This shaft carries the turn of a door handle to a switch on the cabinet's back plate. Distances run forward from that plate. The switch has a 6.1 mm square bore from 62.1 to 85.1 mm, with a round bore of at least 8.7 mm behind it down to the plate; an M3 set screw at 81.6 mm clamps the shaft. The door's outer face lies anywhere from 170 to 220 mm, and fitters should not have to cut anything. The handle's socket, 6.48 to 6.1 mm square, runs from 4 to 22 mm ahead of the door's face. A 2.5 mm cross pin sits in the shaft 7 mm ahead of that face and holds the door against a 200 N tug. As the door shuts, a funnel 16.5 mm wide finds the shaft; the door may hang 3 mm aside. The hand gives up to 4.5 N m. 30,000 a year.

Drawn 6 mm square bar in C45 already has the flats that both sockets need. It is only sawn, pointed on a lathe, drilled and zinc plated.

At 180 mm long it covers the whole range by sliding. With the door at 220 mm it still fills all 23 mm of the bore; at 170 mm its rear end stays 11 mm off the plate.

At 4.5 N m it twists 4,500 x 140 / (80,000 x 182) = 0.043 rad, or 2.5°. A 5 mm bar would twist 5°. The pin's hole, 14 mm from the tip, leaves two webs of 1.75 x 6 mm, with 4,500 / 4.25 / 10.5 = 100 MPa of shear.

The point narrows at 30° a side to 2.5 mm, so the funnel catches it up to 7 mm aside. A door 3 mm out of line then bends the shaft: 3 x 210,000 x 3 x 3 / 135² = 310 MPa at 220 mm, but 785 MPa at 170 mm, more than drawn C45 stands. Near doors must hang truer.

The model, in FreeCAD:

```python
"""Square shaft. Z runs forward from its rear end, not from the back plate.

SHAFT_TIP and CROSS_PIN_Z count from the back of the handle, 1 mm ahead of the door's outer face.
"""

from math import radians, tan

import FreeCAD as App
import Part
from FreeCAD import Vector

SQUARE = 6
SHAFT_L = 180
POINT_D = 2.5
POINT_ANGLE = 30
SHAFT_TIP = 20
CROSS_PIN_Z = 6
CROSS_PIN_D = 2.5


def rod(d, y, z, x0, x1):
    """A pin or hole along X."""
    return Part.makeCylinder(d / 2, abs(x1 - x0), Vector(x0, y, z), Vector(x1 - x0, 0, 0))


shaft = Part.makeBox(SQUARE, SQUARE, SHAFT_L, Vector(-SQUARE / 2, -SQUARE / 2, 0))

# the point finds the handle's funnel
profile = Part.makePolygon([
    Vector(POINT_D / 2, 0, SHAFT_L),
    Vector(SQUARE, 0, SHAFT_L - (SQUARE - POINT_D / 2) / tan(radians(POINT_ANGLE))),
    Vector(SQUARE, 0, SHAFT_L),
    Vector(POINT_D / 2, 0, SHAFT_L),
])
point = Part.Face(profile).revolve(Vector(0, 0, 0), Vector(0, 0, 1), 360)
shaft = shaft.cut(point)

shaft = shaft.cut(rod(CROSS_PIN_D, 0, SHAFT_L - SHAFT_TIP + CROSS_PIN_Z, -SQUARE, SQUARE))

result = shaft.removeSplitter()
Part.show(result)
```
